The battery of a tracked outdoor robot lives in an open-topped stainless box, which needs a lid.

Datum: the centre of the box's rim, z up.

- Rim: 358 × 216 outside, walls 1.5 thick.
- Seal: a foam ring 10 wide and 6 thick, glued inside the lid, which the rim squeezes to 4.
- Two toggle latches, at the middle of the short ends. Each pulls down on a hook that is welded to the lid. The hook's plate is 16 wide, 7 high and 1.2 thick; the latch's 2.5 wire lies in it, centred 5.45 outside the box's end wall and 0.5 below the rim.
- A strap 16 wide goes round lid and box near the middle.
- Rain and hosed-off mud must run off outside the rim.
- It is lifted off by hand for service. 150 are needed each year.

The lid is a shallow tray turned over: 1.5 mm stainless 304, cut and folded from one sheet, the short skirts first. It matches the box, and the hooks can be spot-welded to it.

The latch wire fixes the end skirts. Its centre less half the wire and the hook's 1.2 puts their outside 3 from the box, so the lid is 364 × 222 and has 1.5 of play all round.

The skirts are 10 deep. With the foam at 4 they reach 4.5 below the rim and shed water outside it. Under the bend, 7 of flat height remains, just enough for the hook's plate. On the long sides, where there is no latch, the folded edge keeps the lid from bowing off its seal.

Folding four sides needs a relief at each corner. These start exactly outside the 358 × 216 rim, so what drips through them runs down the outside of the box.

The part in CadQuery (millimetres):

```python
"""Battery lid, drawn upside down: z = 0 is the outside of its top, 5.5 above the box's rim, and z points down into the box. A top with four skirts. The corner reliefs lie outside the box's rim, and drain past it."""

import cadquery as cq

SHEET_T, SHEET_BEND, CORNER_GAP = 1.5, 1.5, 0.2
BOX = (358, 216, 115)
LID = (BOX[0] + 6, BOX[1] + 6, 10)


def u_section(width, height, t, bend, plane):
    """A folded U, open upward, its outside on y = 0 of the plane."""
    x, r = width / 2, bend + t
    return (
        cq.Workplane(plane)
        .moveTo(-x, height)
        .lineTo(-x, r)
        .tangentArcPoint((-x + r, 0), relative=False)
        .lineTo(x - r, 0)
        .tangentArcPoint((x, r), relative=False)
        .lineTo(x, height)
        .lineTo(x - t, height)
        .lineTo(x - t, r)
        .tangentArcPoint((x - r, t), relative=False)
        .lineTo(-x + r, t)
        .tangentArcPoint((-x + t, r), relative=False)
        .lineTo(-x + t, height)
        .close()
    )


(width, depth, height), zone = LID, SHEET_T + SHEET_BEND
lid = cq.Workplane("XY")
for across, along, plane in ((width, depth, "XZ"), (depth, width, "YZ")):
    folded = u_section(across, height, SHEET_T, SHEET_BEND, plane).extrude(along / 2 - zone, both=True)
    reach = along / 2 - SHEET_T - CORNER_GAP
    skirts = (
        cq.Workplane(plane)
        .pushPoints([(s * (across - SHEET_T) / 2, (zone + 1 + height) / 2) for s in (-1, 1)])
        .rect(SHEET_T, height - zone - 1)
        .extrude(reach, both=True)
    )
    lid = lid.add(folded.union(skirts))

result = lid.combine()
```
